In a pocket scale, the display glass and the backlight under it must sit tight against the window, whatever their thickness tolerances. Something between the backlight and the circuit board has to push them up; 200,000 are needed a year.

Origin: on the board, under the middle of the backlight.
- Backlight: flat underside, 45 x 26 mm, 1.0 mm above the board when all is seated.
- Its two wire pins, 0.5 mm thick, pass down at x −20, y ±1.8 mm.
- A connector strip stands on the board from y 13.2 mm to the rear.
- The board is screwed down from its other side, with the part already on it, so it must not slip.
- It stays squeezed for the life of the scale, in dry rooms.

The gap is only 1 mm and varies with two bought parts, so the pad has to be soft. Self-adhesive foam does this and stays put while the board is turned over. It must be microcellular polyurethane with a low compression set: common polyethylene foam, squeezed for years, stays thin and would let glass and light work loose.

I take it 1.5 mm thick. Seated, it is squeezed by a third, so it still presses when glass and light come out a little thin.

At 34 x 12 mm it spreads the push over the middle of the backlight. Its end is at x −17, clear of the pins at −20, and its rear edge at y 6 is well short of the connector. The corners are rounded 1 mm for the steel-rule die that cuts it.

The part in FreeCAD (millimetres):

```python
"""Display pad. At its free thickness: it presses the backlight and the glass up against the console."""

import FreeCAD as App
import Part
from FreeCAD import Vector

FOAM_W, FOAM_L, FOAM_T = 34, 12, 1.5  # squeezed by a third under the backlight

pad = Part.makeBox(FOAM_W, FOAM_L, FOAM_T, Vector(-FOAM_W / 2, -FOAM_L / 2, 0))
upright = [
    e for e in pad.Edges
    if abs(e.Vertexes[0].Z - e.Vertexes[1].Z) > FOAM_T / 2
]
result = pad.makeFillet(1, upright)

Part.show(result)
```
